This shaft carries the toothed pulley at the end of a belt-driven linear axis. Positions count from the pulley's middle.

- Pulley: 24 mm wide, bore 10 mm, held by one M4 set screw at its middle.
- Bearings: two of 8 x 22 x 7 mm, their inner faces 15.5 mm to either side. The shaft must hold both inner rings endways; one outer ring floats.
- Coupling: bore 8 mm, on one side only. It grips the last 10 mm of the shaft, which ends at 46 mm. Some couplings use a set screw.
- Load: 2 N·m through the coupling, and up to 320 N of belt pull across the pulley, at 500 rpm.
- Pulley and coupling must slide on by hand.
- Indoor use; 80 a year.

Everything goes on from the ends, so the shaft is thickest in the middle. It is turned at both ends from 303 and ground, which gives bearing journals that need no plating.

The pulley's seat is 9.98 mm and runs from bearing to bearing. Each end steps down by 1 mm a side; beside its 0.2 mm chamfer, a flat shoulder 0.79 mm high is left for the inner ring to press against. The ring's own corner takes 0.3 to 0.6 mm, so the flat faces overlap by 0.19 mm at worst. A 0.5 mm chamfer, as on the shaft's ends, would leave a shoulder of 0.49 mm, which misses the flat of a ring with the largest corner by 0.11 mm. The journals are 8 mm, and a circlip in a 7.6 mm groove closes each bearing in from outside. Beyond the grooves the shaft drops to 7.98 mm, so bearings and coupling pass easily.

Two flats, 0.5 mm deep, give the set screws a seat and keep their burrs out of the bores. The plain end stops at 26 mm, just past its circlip.

At the groove, 2 N·m gives 16T/πd³ = 23 MPa. Belt pull on a 38 mm bearing span bends the middle with 3 N·m, under 40 MPa with the flat.

CAD program (build123d, mm):

```python
"""Drive shaft."""

from build123d import *

B608 = (8, 22, 7, 12.5)
HOUSING_W = 48
SEAT_DEPTH = 8.5
BEARING_Y = HOUSING_W / 2 - SEAT_DEPTH
SHAFT_D, SHAFT_FLAT, SHAFT_STUB, SHAFT_REACH = 8, 0.5, 26, 46
SHAFT_END_D, PULLEY_SEAT_D, PULLEY_BORE = SHAFT_D - 0.02, 9.98, 10  # bearings, pulley and couplings slide over these
CIRCLIP_D = 7.6
CIRCLIP_GROOVE = 0.9
SHAFT_CLIP = BEARING_Y + B608[2]
COUPLING_HUB = 10
CUT = Mode.SUBTRACT


def block(xs, ys, zs, mode=Mode.ADD):
    with Locations(tuple(sum(span) / 2 for span in (xs, ys, zs))):
        Box(*(abs(b - a) for a, b in (xs, ys, zs)), mode=mode)


def turned(outline, mode=Mode.ADD):
    """Revolves (radius, z) points about Z."""
    with BuildSketch(Plane.XZ) as half:
        Polygon(*outline, align=None)
    revolve(half.sketch, Axis.Z, mode=mode)


def plain_shaft(d, z0, z1, bevel=0.5):
    r = d / 2
    turned([(0, z0), (r - bevel, z0), (r, z0 + bevel), (r, z1 - bevel), (r - bevel, z1), (0, z1)])


def clip_grooves(d, width, beyond):
    """One on each side of the middle."""
    for z in (beyond, -beyond - width):
        turned([(d / 2, z), (SHAFT_D, z), (SHAFT_D, z + width), (d / 2, z + width)], CUT)


def flat(z0, z1, d=SHAFT_D, depth=SHAFT_FLAT):
    """A seat for a set screw, toward +X."""
    block((d / 2 - depth, d), (-d, d), (z0, z1), CUT)


far_end = SHAFT_STUB

with BuildPart() as shaft:
    plain_shaft(SHAFT_END_D, -far_end, SHAFT_REACH)
    Cylinder(SHAFT_D / 2, 2 * SHAFT_CLIP)  # journals ground to 8 k5; drawn at 8
    plain_shaft(PULLEY_SEAT_D, -BEARING_Y, BEARING_Y, bevel=0.2)  # small, so that the shoulders reach past the inner rings' corners
    clip_grooves(CIRCLIP_D, CIRCLIP_GROOVE, SHAFT_CLIP)
    flat(-5, 5, PULLEY_BORE)
    flat(SHAFT_REACH - COUPLING_HUB, SHAFT_REACH)

result = shaft.part
```
